- Seats a ball slide squarely on a refrigerator liner's wall, which leans inward toward the back by 1.2°.
- Datum: the cabinet's face. There, the wall is 19 mm from the plane on which the slide must sit.
- The slide is 45 mm high and runs from 15 to 465 mm behind the face. Screws of 4.2 mm go through it at 52, 84 and 436 mm, into steel behind the liner.
- With a full drawer pulled out, the slide presses down with about 320 N at the two front screws and up with 160 N at the rear one.
- Freezer cold, down to -18 °C, and damp.
- It must fit left and right walls.
- 360,000 a year.

The gap to fill is a wedge: 18.7 mm thick at the front end and 9.3 mm at the rear. Solid plastic that thick would sink and cool slowly, so I mould a hollow ABS shell with 2.5 mm walls, open toward the liner.

The closed face is 450 × 45 mm, the slide's own outline, and supports it along its full length. The open edges follow the wall's 1.2° slant, so they bear all round.

Tightening screws across a hollow would dent the face. A 9.5 mm boss round each 4.5 mm hole reaches to the wall and takes the squeeze. The shell's 45 mm height gives the drawer's weight a broad base against tilting.

It is symmetrical about its middle height, so turned over it fits the other wall. The mould opens square to the slide's face, with 0.5° of draft.

The part in FreeCAD (millimetres):

```python
"""Rail holder. A wedge that gives a slide a square seat on the liner's drafted wall."""

from math import radians, tan

import FreeCAD as App
import Part
from FreeCAD import Vector

WALL = 2.5
SKIN = 0.4
BAY = 285
LINER_DRAFT = 1.2
SLOPE = tan(radians(LINER_DRAFT))
RAIL_X = 266
RAIL_Y = 15
RAIL_L = 450
RAIL_H = 45
RAIL_HOLES = (52, 436)
WALL_HOLES = (*RAIL_HOLES, 84)
DEPTH = 22
DRAFT = 0.5


def tub(r, grow=0):
    """A drafted block that narrows along X, with corners r; grow offsets all faces but its base."""
    x = RAIL_L / 2 + grow
    y = RAIL_H / 2 + grow
    h = DEPTH + grow
    r = r + grow
    inset = h * tan(radians(DRAFT))
    # Centres of the corner cones
    cx = x - r
    cy = y - r

    # Built upright: two crossed wedges, with a quarter cone in each corner
    along = Part.Face(Part.makePolygon([
        Vector(-x, -cy, 0),
        Vector(x, -cy, 0),
        Vector(x - inset, -cy, h),
        Vector(-x + inset, -cy, h),
        Vector(-x, -cy, 0),
    ])).extrude(Vector(0, 2 * cy, 0))
    across = Part.Face(Part.makePolygon([
        Vector(-cx, -y, 0),
        Vector(-cx, y, 0),
        Vector(-cx, y - inset, h),
        Vector(-cx, -y + inset, h),
        Vector(-cx, -y, 0),
    ])).extrude(Vector(2 * cx, 0, 0))

    up = Vector(0, 0, 1)
    corners = []
    for px, py, angle in [(cx, cy, 0), (-cx, cy, 90), (-cx, -cy, 180), (cx, -cy, 270)]:
        centre = Vector(px, py, 0)
        corner = Part.makeCone(r, r - inset, h, centre, up, 90)
        corner.rotate(centre, up, angle)
        corners.append(corner)

    block = along.multiFuse([across, *corners]).removeSplitter()
    # Turn the length to Y, the height to Z and the depth to X
    block.Placement = App.Placement(
        Vector(-DEPTH, RAIL_Y + RAIL_L / 2, 0),
        App.Rotation(Vector(1, 1, 1), 120),
    )
    return block


def liner_x(y):
    return RAIL_X - BAY + (y - SKIN) * SLOPE


peg_l = DEPTH - 1
pegs = [
    Part.makeCone(
        9.5 / 2,
        9.5 / 2 - peg_l * tan(radians(DRAFT)),
        peg_l,
        Vector(-1, y, 0),
        Vector(-1, 0, 0),
    )
    for y in WALL_HOLES
]

y_end = RAIL_Y + RAIL_L + 10
liner = Part.Face(Part.makePolygon([
    Vector(liner_x(0), 0, -RAIL_H),
    Vector(liner_x(y_end), y_end, -RAIL_H),
    Vector(-DEPTH - 10, y_end, -RAIL_H),
    Vector(-DEPTH - 10, 0, -RAIL_H),
    Vector(liner_x(0), 0, -RAIL_H),
])).extrude(Vector(0, 0, 2 * RAIL_H))

holder = tub(5).cut(tub(5, grow=-WALL)).multiFuse(pegs).cut(liner)

for y in WALL_HOLES:
    holder = holder.cut(
        Part.makeCylinder(4.5 / 2, DEPTH + 2, Vector(1, y, 0), Vector(-1, 0, 0))
    )

result = holder.removeSplitter()
Part.show(result)
```
